Level shelf, top at z = 505, welded between steel side frames (inner faces x = ±249, slots at y = −320, 60, 470). Coordinates: centreline, drive axle (rear positive), floor.

On it: a rotomoulded waste tank, 100 kg full, M8 at (±170, −215) and (±170, 85), positions straying 1 %; its sump hangs 14 deep at x 98–182, y 153–235, and it slides 24 forward before lifting. Its 45 mm drain hose runs back at x = 140, z = 526, so 1.5 below the shelf's top, and climbs from y = 315. Vacuum motor: three M6 on radius 88 round (−140, 424). Electronics box: M5 at (±100, −336), (±160, −400), five 44 mm cable ports 65 apart at y = −380. Fuse block at (0, 472).

Through it: a 45 mm hose at (0, 36), looms at (±218, 275), battery leads at the rear, and the fuse block's five leads, up to 12 mm thick, at y = 388, x −30 to 30. Below: two 4.8 mm plates at x = ±75, brake-cable stops at (±190, −105), and a 2,200 N actuator, neck 20 square, at (0, 200). Door: M5 at x = ±130, z = 527, y = 570. Damp. 400 a year.

Nearly everything here is a hole position, so one laser-cut sheet of 3 mm S355 does the job, powder coated with the frame. The frames hold its edges and the two plates below stiffen its front part. Behind them the sheet is soft, and the actuator's 2,200 N is still to be tested.

Tenons on both edges enter the frames' slots, and slots in the sheet take the plates, the actuator's lugs and the cable stops. The parts locate each other for welding.

The tank's four holes are slots, 10 wide with 5 mm of travel, that point at the middle of the bolt pattern. A bolt lies 227 mm from there, so 1 % is 2.3 mm either way. The sump's opening starts 30 mm ahead of the sump: 24 for the slide and 6 spare.

Two tabs, 40 wide, fold up at the rear for the door's screws. A notch between them lets the battery leads rise.

The model, in CadQuery:

```python
"""Shelf."""

import math
import cadquery as cq

T3 = 3.04
T5 = 4.76
BEND_R = {T3: 3.2}
SIDES = (1, -1)  # left, right
SWING_Y = 30
FLANK_IN = 252  # the flanks' inner faces
DOOR_Y = 575
DOOR_SCREWS = [(130, 527), (-130, 527)]
SHELF_Z = 505
SIDE_X, SIDE_FRONT, CHEEK_X = FLANK_IN - T3, -400, 75  # inner faces
ROTO_STRAY = 0.01
TENON, TENON_PLAY, LUG_TENON = 30, 0.15, 12  # tenons locate the frame's plates in each other for welding
SHELF_TENONS = (-320, 60, 470)
CHEEK_TENONS = (-270, -60)
LIFTER_Y = 200
HOSE_HOLE = 54
HOSE_Y = SWING_Y + 6
HARNESS_HOLES = [(218, 275), (-218, 275)]
MOTOR_X = 190
SHEATH_STOP_Y = -105
EYE_GAP = 21
WASTE_BACK = 235
WASTE_BOLTS = [(170, -215), (170, 85)]
DRAIN_X = 140
SUMP_HALF = 42
SUMP_FRONT = 153
WASTE_SLIDE = 24
VACUUM_AT = (-140, 424)
VACUUM_FEET = 88
BOX_FRONT = -420
BOX_SCREWS = [(100, -336), (160, -400)]
PORT_Y = -380
PORT_PITCH = 65
BOX_PORTS = [(k * PORT_PITCH, PORT_Y) for k in range(-2, 3)]
FUSE_BLOCK = (0, 472, 144)  # x, y on the shelf behind the rear door, width
FOOT_W = 12
PORT_D = 44

DOOR_INNER = DOOR_Y - T5


def mirrored(spots):
    """Each (u, v) on the left, then on the right."""
    return [(side * u, v) for u, v in spots for side in SIDES]


def vacuum_feet():
    return [(VACUUM_AT[0] + VACUUM_FEET * math.cos(math.radians(a)), VACUUM_AT[1] + VACUUM_FEET * math.sin(math.radians(a))) for a in (90, 210, 330)]


def window(x0, x1, y0, y1, r):
    """A cutter for an opening with round corners."""
    return (
        cq.Workplane("XY", origin=((x0 + x1) / 2, (y0 + y1) / 2, SHELF_Z - T3 - 1))
        .rect(x1 - x0, y1 - y0)
        .extrude(T3 + 2)
        .edges("|Z")
        .fillet(r)
    )


def tab(x, z, width, beyond, stem):
    """A tab bent up from the shelf's rear edge to the door, with its screw hole at x, z."""
    r = BEND_R[T3]
    bottom, top = SHELF_Z - T3, z + beyond
    body = (
        cq.Workplane("YZ", origin=(x, 0, 0))
        .moveTo(root - stem, bottom)
        .lineTo(root, bottom)
        .tangentArcPoint((DOOR_INNER, SHELF_Z + r), relative=False)
        .lineTo(DOOR_INNER, top)
        .lineTo(DOOR_INNER - T3, top)
        .lineTo(DOOR_INNER - T3, SHELF_Z + r)
        .tangentArcPoint((root, SHELF_Z), relative=False)
        .lineTo(root - stem, SHELF_Z)
        .close()
        .extrude(width / 2, both=True)
        .edges("|Y and >Z")
        .fillet(3)
    )
    hole = cq.Workplane("XZ", origin=(x, DOOR_INNER + 1, z)).circle(5.5 / 2).extrude(T3 + 2)
    return body.cut(hole)


root = DOOR_INNER - BEND_R[T3] - T3  # where the tabs' bends begin
half = [(200, BOX_FRONT - 6), (SIDE_X, SIDE_FRONT + 4), (SIDE_X, root - 4), (60, root - 4), (60, root - 36)]  # the battery leads rise in the rear notch

shelf = (
    cq.Workplane("XY", origin=(0, 0, SHELF_Z - T3))
    .polyline(half + [(-x, y) for x, y in reversed(half)])
    .close()
    .extrude(T3)
    .edges("|Z and <Y")
    .fillet(10)
    .edges("|Z")
    .filter(lambda e: abs(e.Center().x) < 61 and e.Center().y < root - 20)
    .fillet(10)
    .edges("|Z")
    .filter(lambda e: abs(e.Center().x) < 61 and e.Center().y > root - 5)
    .fillet(5)
    # tenons into the side frames
    .pushPoints([(0, y) for y in SHELF_TENONS])
    .rect(2 * (FLANK_IN - 0.5), TENON)
    .extrude(T3)
)

for x, z in DOOR_SCREWS:
    shelf = shelf.union(tab(x, z, 40, 12, 4))

# mortises for the cheeks and the sheath stops
shelf = (
    shelf.pushPoints(mirrored([(CHEEK_X + T5 / 2, y) for y in CHEEK_TENONS]))
    .rect(T5 + 2 * TENON_PLAY, TENON + 2 * TENON_PLAY)
    .cutBlind(T3)
    .pushPoints(mirrored([(MOTOR_X, SHEATH_STOP_Y - T5 / 2)]))
    .rect(LUG_TENON + 2 * TENON_PLAY, T5 + 2 * TENON_PLAY)
    .cutBlind(T3)
)

# slots for the M8 screws of a rotomoulding: they point at its datum, as long as its size may stray
datum_y = sum(y for _, y in WASTE_BOLTS) / 2
for x, y in mirrored(WASTE_BOLTS):
    stray = math.ceil(2 * ROTO_STRAY * math.hypot(x, y - datum_y))
    angle = math.degrees(math.atan2(y - datum_y, x))
    shelf = shelf.pushPoints([(x, y)]).slot2D(stray + 10, 10, angle).cutBlind(T3)

fuse_x, fuse_y, fuse_width = FUSE_BLOCK
for spots, d in [
    (vacuum_feet(), 6.6),
    (mirrored(BOX_SCREWS), 5.5),
    ([(fuse_x + side * (fuse_width - FOOT_W) / 2, fuse_y) for side in SIDES], 4.5),
    (BOX_PORTS, 52),
    ([(0, HOSE_Y)], HOSE_HOLE),
    (HARNESS_HOLES, PORT_D),
]:
    shelf = shelf.pushPoints(spots).circle(d / 2).cutBlind(T3)

shelf = (
    shelf.pushPoints([(0, LIFTER_Y)])
    .rect(20.4, 20.4)  # the actuator's square neck stands in it
    .cutBlind(T3)
    .pushPoints([(0, LIFTER_Y)])
    .rect(EYE_GAP + 2 * T5 + 2 * TENON_PLAY, LUG_TENON + 2 * TENON_PLAY)
    .cutBlind(T3)
    .cut(window(DRAIN_X - SUMP_HALF - 6, DRAIN_X + SUMP_HALF + 6, SUMP_FRONT - WASTE_SLIDE - 6, WASTE_BACK + 120, 20))  # for the sump and the drain hose
    .cut(window(-46, 60, 350, 420, 15))  # for the fuse block's leads
)

result = shelf
```
